- Seat for an emergency stop box on top of a short post beside a conveyor.
- Datum: the post's centre line.
- Below: a square tube, 38.1 mm outside, with a 2.4 mm wall.
- Above: a box 70 x 70 mm with 8 mm corners. Two M4 x 30 screws, 27 mm either side of the centre, reach 8.5 mm below its underside.
- People hit the button hard: reckon with 300 N, which may land on the box's edge.
- Indoors; sleeves and hands pass close by.
- One to a conveyor, 200 a year.

The box is wider than the post, and its screws lie outside the tube, 8 mm beyond its faces. So the post needs a cap plate that carries threads. I make it 70 x 70 mm with 8 mm corners, the same outline as the box, so that no edge stands out to catch a sleeve. But laser cutting leaves sharp edges, and the lower ones overhang the post by 16 mm, where a hand can meet them. So both edges of the outline are broken by 0.3 mm all round, before the plate is welded on.

It is laser-cut from 6.35 mm steel and welded on the tube. That thickness gives an M4 thread nine turns, so no nuts are needed underneath. The screws come out about 2 mm below, beside the post, where nothing is in their way.

A blow of 300 N on the box's edge acts 16 mm outside the tube. 300 x 16 mm over a section modulus of 470 mm3 is 10 MPa, so the plate won't bend.

The model, in build123d:

```python
"""Stop plate."""

from collections import namedtuple
from functools import cache
from math import hypot, radians, tan
from build123d import *

PITCH = {2.5: 0.45, 3: 0.5, 4: 0.7, 5: 0.8, 6: 1, 8: 1.25, 10: 1.5, 12: 1.75, 16: 2}
CLEARANCE = {2.5: 2.9, 3: 3.4, 4: 4.5, 5: 5.5, 6: 6.6, 8: 9, 10: 11, 12: 13.5}
Z = Vector(0, 0, 1)
STOP_BOX_W = 70
STOP_BOX_H = 60
STOP_PLATE_T = 6.35
EDGE_BREAK = 0.3  # of the cut edges that a hand meets


def eased(points):
    """An outline with its chamfers drawn out: a third number at a corner is the chamfer there."""
    out = []
    for k, p in enumerate(points):
        if len(p) == 2:
            out.append(p)
            continue
        for q in (points[k - 1], points[(k + 1) % len(points)]):
            f = p[2] / hypot(q[0] - p[0], q[1] - p[1])
            out.append((p[0] + (q[0] - p[0]) * f, p[1] + (q[1] - p[1]) * f))
    return out


def half_section(points):
    """A closed (radius, z) outline, to revolve about z."""
    with BuildSketch(Plane.XZ) as s:
        with BuildLine():
            Polyline(*eased(points), close=True)
        make_face()
    return s.sketch


Drilling = namedtuple("Drilling", "at along d depth tap pitch thread sink cbore ream nut", defaults=(0, 0, 0, 0, None, False, 0))
TAP_DRILL = {2.5: 2.05, 3: 2.5, 4: 3.3, 5: 4.2, 6: 5, 8: 6.8, 10: 8.5, 12: 10.2, 16: 14}


def tapped(places, along, m, thread, through=False, pitch=None):
    d, pitch = (m - pitch, pitch) if pitch else (TAP_DRILL[m], PITCH[m])
    thread += 2 * pitch * through
    return [Drilling(Vector(at), along, d, thread + (2 if through else 3) * pitch, m, pitch, thread) for at in places]


def plain(places, along, d, depth, **more):
    return [Drilling(Vector(at), along, d, depth, **more) for at in places]


def turned(points):
    with BuildPart() as p:
        revolve(half_section(points), Axis.Z)
    return p.part


@cache
def cutter(d, depth, tap, thread, sink, cbore):
    r = d / 2
    mouth = [(tap / 2, -0.5), (tap / 2, thread), (r, thread)] if tap else [(r, -0.5)]
    if sink:
        mouth = [(sink / 2 + 0.5, -0.5), (r, sink / 2 - r)]
    if cbore:
        mouth = [(cbore[0] / 2, -0.5), (cbore[0] / 2, cbore[1]), (r, cbore[1])]
    return turned([(0, -0.5), *mouth, (r, depth), (0, depth + r / tan(radians(59)))])


def cutters(holes):
    return [cutter(h.d, h.depth, h.tap, h.thread, h.sink, h.cbore).moved(Plane(h.at, z_dir=h.along).location * Rot(0, 0, 37)) for h in holes]


def cut_edges(part, t):
    """Where the two faces of a sheet of thickness t meet its cut rim."""
    is_rim = lambda face: 2 * face.area / sum(e.length for e in face.edges()) < t
    rims = [e for face in part.faces() if is_rim(face) for e in face.edges()]
    return [e for face in part.faces() if not is_rim(face) for e in face.edges() if any(e.is_same(other) for other in rims)]


Flat = namedtuple("Flat", "length width r t holes windows edge", defaults=((), (), 0))
STOP_BOX_SCREWS = plain([(0, k * (STOP_BOX_W / 2 - 8), STOP_BOX_H) for k in (1, -1)], -Z, CLEARANCE[4], STOP_BOX_H + 1, cbore=(7.6, STOP_BOX_H - 21.5))
STOP_PLATE = Flat(STOP_BOX_W, STOP_BOX_W, 8, STOP_PLATE_T, tapped([(h.at.X, h.at.Y, STOP_PLATE_T) for h in STOP_BOX_SCREWS], -Z, 4, STOP_PLATE_T, through=True), edge=EDGE_BREAK)
f = STOP_PLATE

with BuildPart() as p:
    with BuildSketch():
        for k, (x, y, length, width, r) in enumerate([(0, 0, f.length, f.width, f.r), *f.windows]):
            mode = Mode.SUBTRACT if k else Mode.ADD
            with Locations((x, y)):
                Circle(r, mode=mode) if 2 * r == length else RectangleRounded(length, width, r, mode=mode)
    extrude(amount=f.t)
    if f.edge:
        chamfer(cut_edges(p.part, f.t), f.edge)
    if f.holes:
        add(cutters(f.holes), mode=Mode.SUBTRACT)

result = p.part
```
